A drone battery of about 4 kg is lifted straight up out of its well, many times a day, by one gloved hand. Please design the handle on its lid.

Datum: the middle of the lid's flat top. The lid is plastic, 3 mm thick there, with ribs beneath beside two 4.4 mm holes at x = ±50, y = 0. Until the battery is closed, the lid can be reached from inside. The power button, 12 mm across at x = 70, must stay free for a thumb.

Allow for a jerk of three times the weight, about 120 N. The handle lives in spray, fertiliser and sun. Nothing limits the handle's height. We build 4,000 batteries a year with new machines.

Four fingers in a glove need width and height, about 125 mm by 50 mm, and the lid's holes stand 100 mm apart. A plain hoop on those centres gives 92 mm between its legs, 33 mm too narrow, so I set the feet 133 mm apart, which leaves 125 mm. The bar's centreline stands at 54 mm, with 50 mm under the bar; at 34 mm it would be 20 mm too low. I ask the lid's designer to move the hole at x = -50, with its ribs, to x = -83. The other foot stays at x = 50, clear of the button. That puts the bar's middle 16.5 mm to one side, but the hand still closes over the battery's middle.

I bend it from 7.94 mm aluminium rod. Taken as a bar loose at both ends, 120 N x 133 mm / 4 over a section modulus of 49 mm³ gives 81 MPa, which 6061 carries in the T4 state, with its yield of 110 MPa. T4 is also soft enough for the bends, whose 12 mm centreline radius is one and a half times the rod.

Each foot is cut square and tapped M4, 11 mm deep, so a screw from inside the lid holds it and no head shows outside. The feet reach only to x = 54 and leave the button free. Anodising protects the rod; the threads are masked.

The model, in CadQuery:

```python
"""Battery grip."""

import cadquery as cq

PITCH = {2.5: 0.45, 3: 0.5, 4: 0.7, 5: 0.8, 6: 1, 8: 1.25}
GRIP_FEET = (-83, 50)    # x of the lid's holes; 125 between the legs for a gloved hand, and the button stays free
GRIP_HEIGHT = 54         # 50 under the bar
GRIP = 7.938
GRIP_BEND = 12


def tapped(d, depth):
    """A tapped hole along z, with the run-out and the point of its drill."""
    r = round(d - PITCH[d] + 0.001, 2 if d < 3 else 1) / 2
    tip = depth + 2 * PITCH[d]
    return (
        cq.Workplane("XZ")
        .polyline([(0, -1), (d / 2, -1), (d / 2, depth), (r, depth), (r, tip), (0, tip + 0.6 * r)])
        .close()
        .revolve(360, (0, 0, 0), (0, 1, 0))
    )


GRIP_PATH = (
    cq.Workplane("XZ")
    .moveTo(GRIP_FEET[0], 0)
    .lineTo(GRIP_FEET[0], GRIP_HEIGHT - GRIP_BEND)
    .tangentArcPoint((GRIP_BEND, GRIP_BEND))
    .lineTo(GRIP_FEET[1] - GRIP_BEND, GRIP_HEIGHT)
    .tangentArcPoint((GRIP_BEND, -GRIP_BEND))
    .lineTo(GRIP_FEET[1], 0)
)

grip = cq.Workplane("XY", origin=(GRIP_FEET[0], 0, 0)).circle(GRIP / 2).sweep(GRIP_PATH)
for x in GRIP_FEET:
    grip = grip.cut(tapped(4, 11).translate((x, 0, 0)))

result = grip
```
